A disc-shaped craft that lands on water has a hollow rim between its lift ducts, and we need the shell that closes one end of a rim section. Take the hull's centre as datum, x outward through the section's middle, z up from the level seam. The skin follows a ball of 11,194 mm radius with its crown at z = 335, then rounds down at 130 mm radius to the rim at 2,250 mm. The duct wall is a 630 mm radius about x = 1,273, y = -735 at the seam; it widens upward into a 30 mm lip.

The shell meets the middle piece at y = -450, where a 50 mm strap laps behind both, and its twin at the radial plane 30 degrees from x. A mirror-like lower shell meets it at z = 0, where a foam former 25 mm thick is bonded behind both. It sees sun, spray and handling, but nobody treads on it. We need 96 a year, plus 48 for the nose and tail sections. Half of them go in turned over, as the lower shell at a section's other end, where waves reach them.

The skin, duct wall and lip are given, so what is left to choose is the wall, the joints and the closed tip. Thermoformed ABS suits a deep, curved shell that only has to keep its shape and keep water out. Bare ABS turns brittle in the sun, so the outside must be painted. At 144 a year one forming tool pays for itself, and lay-up by hand would not.

The wall is 1.9 mm. The root is cut straight, 0.3 mm clear of the middle piece, so the strap can carry the joint with about 25 mm of lap on this side. At the level seam the edge stops 0.75 mm short, which gives a 1.5 mm gap for adhesive between upper and lower shells.

The tip gets its own end wall, 0.75 mm from the radial plane at the seam. It leans 1.2 degrees so that the shell releases from its tool, and its outer edges are rounded at 6.8 mm so that the sheet is not drawn into a sharp corner.

CAD program (build123d, mm):

```python
"""Horn right."""

from functools import cache
from math import asin, cos, degrees, radians, sin, sqrt, tan
from build123d import *

SECTOR = 60
HULL_R, CROWN, NOSE_R = 2250, 335, 130
DUCT_AT, DUCT_R, MOUTH_R, LIP_R = 1470, 630, 674, 30
WELL_R, LAND_R = 660, 765          # cockpit opening, and the flat land round it
FLOAT_WALL = 1.9
BOND, SEAM_GAP = 0.15, 1.5         # a bond line; the gap between two shells, which is filled with adhesive
HORN_Y = 450
TIP_DRAFT, TIP_R = 1.2, 6.8        # of a float's end walls
DECK_R = ((HULL_R - NOSE_R) ** 2 + (CROWN - NOSE_R) ** 2) / 2 / (CROWN - NOSE_R) + NOSE_R
WAIST, DUCT_Y = DUCT_AT * cos(radians(SECTOR / 2)), DUCT_AT * sin(radians(SECTOR / 2))
CUT = Mode.SUBTRACT


def polar(r, angle):
    return r * cos(radians(angle)), r * sin(radians(angle))


def deck_z(r, inset=0):
    return CROWN - DECK_R + sqrt((DECK_R - inset) ** 2 - r * r)


def seam(side, offset, lean=0):
    """The radial seam on that side of a bay, facing into the bay."""
    x, y = polar(1, side * (SECTOR / 2 - 90))
    return Plane((0, 0, 0), z_dir=(x, y, -tan(radians(lean)))).offset(offset)


@cache
def duct(inset):
    """The air in the upper half of a duct: a drafted wall and a lip that leans with the deck."""
    rise, lip = sqrt((DECK_R - LIP_R) ** 2 - MOUTH_R ** 2), LIP_R - inset
    mouth = Plane((0, 0, CROWN - DECK_R)).rotated((0, degrees(asin(DUCT_AT / rise)), 0)).offset(rise)
    rings = [(Plane((DUCT_AT, 0, z)), DUCT_R + inset + z / 20) for z in (-40, 0)]
    rings += [(mouth.offset(lip * sin(radians(a))), MOUTH_R - lip * cos(radians(a))) for a in range(4, 90, 10)]
    rings += [(mouth.offset(z), MOUTH_R + 20) for z in (lip + 0.6, 80)]
    with BuildPart() as p:
        for plane, r in rings:
            with BuildSketch(plane), Locations(Rot(0, 0, 90)):
                Circle(r)
        loft(ruled=True)
    return p.part


@cache
def lens(inset):
    """The upper half of the hull between two ducts, solid, inset from the skin and running on past every trim line."""
    knuckle = (DECK_R - inset) * (HULL_R - NOSE_R) / (DECK_R - NOSE_R)
    land, rim = deck_z(LAND_R, inset), HULL_R - inset
    with BuildPart() as p:
        with BuildSketch(Plane.XZ.rotated((0, 0, -40))):
            with BuildLine():
                RadiusArc((LAND_R, land), (knuckle, deck_z(knuckle, inset)), DECK_R - inset)
                RadiusArc((knuckle, deck_z(knuckle, inset)), (rim, 0), NOSE_R - inset)
                Polyline((rim, 0), (rim + 1, -20), (WELL_R - 130, -20), (WELL_R - 110, land), (LAND_R, land))
            make_face()
        revolve(axis=Axis.Z, revolution_arc=80)
        left = duct(inset).rotate(Axis.Z, SECTOR / 2)
        add(left, mode=CUT)
        add(left.mirror(Plane.XZ), mode=CUT)
    return p.part


@cache
def float_body(inset):
    with BuildPart() as p:
        add(lens(inset))
        split(bisect_by=Plane((WAIST - 45, 0, 0), z_dir=(1, 0, -0.07)))
        for side in (1, -1):
            split(bisect_by=seam(side, inset + SEAM_GAP / 2, TIP_DRAFT))
        ends = p.faces().filter_by(GeomType.PLANE).filter_by(lambda f: abs(f.center().Y) > DUCT_Y)
        fillet([e for f in ends for e in f.edges() if e.center().Z > -19], TIP_R - inset)
    return p.part


@cache
def float_shell():
    with BuildPart() as p:
        add(float_body(0))
        split(bisect_by=Plane.XY.offset(SEAM_GAP / 2))
        split(bisect_by=Plane.YZ.offset(WAIST + SEAM_GAP / 2))
        add(float_body(FLOAT_WALL), mode=CUT)
    return p.part


def horn(side):
    with BuildPart() as p:
        add(float_shell())
        split(bisect_by=Plane((0, side * (HORN_Y + 2 * BOND), 0), z_dir=(0, side, 0)))
    return p.part


@cache
def make_horn_right():
    return horn(-1)


result = make_horn_right()
```
